The cabinet of a bench-top furnace needs a removable cover for its top and both sides. Behind it lie mains and 4 kV circuits. In mm, x runs from the cabinet's middle, y from the rear wall's outer face toward the door, z from the bench.

- It fits over a front frame whose outside is at x ±259.39 and z 319.39, and whose face is at y 365. The door's edge begins at y 367.
- It reaches down to the base's underside, z 42.
- At the rear it takes four screws, thread 4.2 at (x -213, z 315) and (167, 315), M4 at (±253, 49.5).
- Four spring clips, welded inside, hook under the frame's flange. The cover therefore comes down from above and slides 9 forward.
- It comes off only with a tool and leaves no gap for a finger.
- The top must not drum. Two people lift the machine, so mass counts.
- 200 are needed yearly.

One sheet, folded over top and sides, leaves no joint along the upper edges and needs screws only at the rear.

I choose stainless 304, 0.61 thick. Its volume is about (520 + 2 x 278) x 365 x 0.61 = 240 cm³, or 1.9 kg; 0.91 sheet would weigh 2.8 kg. Sheet this thin would drum over a top of 520 x 365, so a panel of 410 x 240 is pressed up by 0.8. That needs a press tool, and the folds and holes are made in the press as well.

The two upper bends have an inside radius of 3. At the rear, a lip of 9 along the top and lips of 11 down the sides turn in over the rear wall and carry the four 4.5 holes. The lips stop short of the upper corners, so each folds freely and no corner has to be drawn.

The front edge stays plain. It ends level with the frame's face at y 365, 2 short of the door.

CAD program (CadQuery, mm):

```python
"""Wrap. Top and sides in one sheet; the origin is the middle of the top's rear edge."""

from math import radians, sqrt, tan
import cadquery as cq

PAIR = (-1, 1)
T_WRAP = 0.61
CLEAR = 4.5
WIDTH, DEPTH, HEIGHT = 520, 365, 320
BASE_Z = 42
WRAP_R, TOP_LIP, SIDE_LIP = 3, 9, 11
TOP_LIP_END, SIDE_LIP_END, MITRE_GAP = 9, 6, 2.5  # where the lips end short of the corner
CROWN_L, CROWN_W, CROWN_R, CROWN_H, CROWN_Y = 410, 240, 16, 0.8, 187
WRAP_SCREWS = [(-213, 315), (167, 315), (-253, 49.5), (253, 49.5)]  # x, z
X, Y, Z = cq.Vector(1, 0, 0), cq.Vector(0, 1, 0), cq.Vector(0, 0, 1)


def mound(w, h, r, rise, draft=45):
    """A rounded rectangle whose walls lean in by the draft."""
    inset = rise * tan(radians(draft))
    root = cq.Sketch().rect(w, h).vertices().fillet(r)
    top = cq.Sketch().rect(w - 2 * inset, h - 2 * inset).vertices().fillet(r - inset)
    return cq.Workplane("XY").placeSketch(root, top.moved(cq.Location((0, 0, rise)))).loft(ruled=True)


def flange(start, end, inward, up, height, t):
    """A square bend of inside radius t and its leg. start and end lie on the outside corner; the sheet runs inward from there and the leg up."""
    start, end = cq.Vector(*start), cq.Vector(*end)
    normal = inward.cross(up)
    outer, inner = 2 * t - 2 * t * sqrt(0.5), 2 * t - t * sqrt(0.5)
    return (
        cq.Workplane(cq.Plane(start, inward, normal))
        .moveTo(2 * t, 0)
        .threePointArc((outer, outer), (0, 2 * t))
        .lineTo(0, height)
        .lineTo(t, height)
        .lineTo(t, 2 * t)
        .threePointArc((inner, inner), (2 * t, t))
        .close()
        .extrude((end - start).dot(normal))
    )


t, half, drop = T_WRAP, WIDTH / 2, BASE_Z - HEIGHT
wrap = (
    cq.Workplane("XY", origin=(0, t, drop))
    .box(WIDTH, DEPTH - t, -drop, centered=(True, False, False))
    .faces(">Z")
    .edges("|Y")
    .fillet(WRAP_R + t)
    .faces("<Z or <Y or >Y")
    .shell(-t)
)
wrap = wrap.union(flange((TOP_LIP_END - half, -t, 0), (half - TOP_LIP_END, -t, 0), Y, -Z, TOP_LIP, t))
for side in PAIR:
    wrap = wrap.union(flange((side * half, -t, drop), (side * half, -t, -SIDE_LIP_END), Y, X * -side, SIDE_LIP, t))
    # Mitre between the top lip and the side lip
    mitre = (SIDE_LIP_END, MITRE_GAP), (SIDE_LIP_END, 0), (SIDE_LIP + 2, 0), (SIDE_LIP + 2, MITRE_GAP)
    wrap = wrap.cut(
        cq.Workplane("XZ").polyline([(side * (half - u - gap), 1 - u) for u, gap in mitre]).close().extrude(t)
    )

# Shallow raised panel that stiffens the top
crown = mound(CROWN_L, CROWN_W, CROWN_R, CROWN_H).translate((0, CROWN_Y, 0))
wrap = wrap.union(crown).cut(crown.translate((0, 0, -t)))

screws = cq.Workplane("XZ").pushPoints([(x, z - HEIGHT) for x, z in WRAP_SCREWS]).circle(CLEAR / 2).extrude(t)
wrap = wrap.cut(screws)

result = wrap
```
